A bench reagent dispenser needs a sliding cover over its dosing head; 500 a year for six years. A shelf hangs at z 250. In mm: x middle, y front, z bench.

- Head: hoses up to z 199, tips at x -16, y 32 to 104. Opened, the cover must clear everything before y 123.
- Guides, y 153 to 296. Left: wall x -128.6, ledge z 191, dropping to z 188 behind y 192; this step stops the shut cover. A 4 mm relief hole at x -127.6, y 193 leaves the step's face only from x -125.9 to -123. Right: wall x -12.9, ledge z 200 from x -17; a foam pad there pushes left.
- Hood: front face y 149.7, opening x -130 to -9 up to z 208.5, its top left corner rounded to 10; ribs above at z 207.3.
- Switch at x -22, y 185, z 190 senses a 6x3 magnet within 11.

Loads: 10 N down on the front edge, 30 N pull against the stop. Cleaned with 70 % ethanol.

Shut, the cover juts 133 mm out of its guides, so bending decides its top. I mould it in tough PC, 3.5 mm thick. The top alone takes 10 x 133/(115.5 x 3.5²/6) = 5.6 MPa.

It runs from y 20 to 199, so it reaches 12 mm past the foremost tip and 46 mm stay in the guides. The left skirt reaches down to the ledge at z 191; the front and right rims end at z 200. At the skirt's rear a lug, 7 mm long and 3 mm high, meets the left guide's step. The pull shears it with 30/(7 x 3.1) = 1.4 MPa. Beside the guide's relief hole the lug has only a strip 0.3 mm wide to bear on. Its face leans 3° from the step's, so the upper edge touches first and yields, at about 60 MPa, until 30/(0.3 x 60) = 1.7 mm of the height bears: a dent 1.7 x tan 3° = 0.09 mm deep. The stop still holds, but the lug should become 2 mm thicker inward, right up to the top so that it leaves the mould; 2.3 mm of width then bear, and the dent shrinks to 0.01 mm.

A lip on top, 4.5 mm high, serves the fingers. Pushed back 113.8 mm, it meets the hood's front and stops the cover, whose front edge is then at y 134.

The magnet sits in a boss on the underside, 10.5 mm above the switch. Faces where the mould's halves slide shut on each other lean 3°, so they don't scrape.

The model, in CadQuery:

```python
"""Cover."""

from math import radians, tan
import cadquery as cq

COVER_X, COVER_Y, COVER_TOP, COVER_T = (-128.5, -13), (20, 199), 207, 3.5
COVER_EDGE_Z, COVER_SKIRT_Z, COVER_LUG_Z, COVER_LUG = 200, 191, 188, 7
LIP_Y = 36
SHUT_OFF = 3  # lean of the faces that run on into the mould's parting
COVER_MAGNET, COVER_GATE = (-24, 185, 200.5), (sum(COVER_X) / 2, COVER_Y[1], COVER_TOP - COVER_T)


def block(x0, x1, y0, y1, z0, z1, taper):
    """Extrudes a rectangle from z0 to z1."""
    return (
        cq.Workplane("XY", origin=((x0 + x1) / 2, (y0 + y1) / 2, z0))
        .rect(x1 - x0, y1 - y0)
        .extrude(z1 - z0, taper=taper)
    )


def cover_body(inset, draft=1):
    """The cover as a solid, or with inset = COVER_T the room under it, whose greater draft thins the walls toward the rim."""
    rim = inset - (COVER_TOP - inset - COVER_LUG_Z) * (tan(radians(draft)) - tan(radians(1)))
    body = block(
        COVER_X[0] + rim, COVER_X[1] - rim,
        COVER_Y[0] + rim, COVER_Y[1] + 10 * inset,
        COVER_LUG_Z, COVER_TOP - inset, draft,
    )
    body = body.faces(">Z").edges("<X").fillet(9 - inset)
    if not inset:
        right = body.faces(">Z").edges(">X")
        body = body.faces("<Y").edges("not <Z").add(right).fillet(1.2)
    return body


def cover_underside():
    """The room under the cover and below its stepped rim."""
    lean = tan(radians(SHUT_OFF))
    front = (
        cq.Workplane("XZ", origin=(0, 240, 0))
        .polyline([
            (COVER_X[0] + 8 - (COVER_EDGE_Z - 170) * lean, 170),
            (30, 170),
            (30, COVER_EDGE_Z),
            (COVER_X[0] + 8, COVER_EDGE_Z),
        ])
        .close()
        .extrude(480)
        .faces(">Z").edges("<X").fillet(4)
    )
    lug_y = COVER_Y[1] - COVER_LUG
    skirt = (  # leaves the stop lug
        cq.Workplane("YZ", origin=(-170, 0, 0))
        .polyline([
            (-20, 170),
            (lug_y + (COVER_SKIRT_Z - 170) * lean, 170),
            (lug_y, COVER_SKIRT_Z),
            (-20, COVER_SKIRT_Z),
        ])
        .close()
        .extrude(200)
    )
    magnet = cq.Workplane("XY", origin=COVER_MAGNET)
    return (
        cover_body(COVER_T, SHUT_OFF)
        .union(front)
        .union(skirt)
        .cut(magnet.circle(9 / 2).extrude(5))
        .union(cq.Workplane("XY", origin=COVER_MAGNET).circle(6.2 / 2).extrude(3))
    )


x, y, z = COVER_GATE
gate = block(x - 4, x + 4, y - 1, y, z, z + 2.2, 1)  # land of the gate

lip = (  # finger lip
    cq.Workplane("XY", origin=(0, 0, COVER_TOP))
    .moveTo(-80, LIP_Y - 1.5)
    .rect(76, 3)
    .workplane(offset=4.5)
    .moveTo(-80, LIP_Y - 1.1)
    .rect(70, 1.8)
    .loft()
)

result = cover_body(0).cut(cover_underside()).union(gate).union(lip)
```
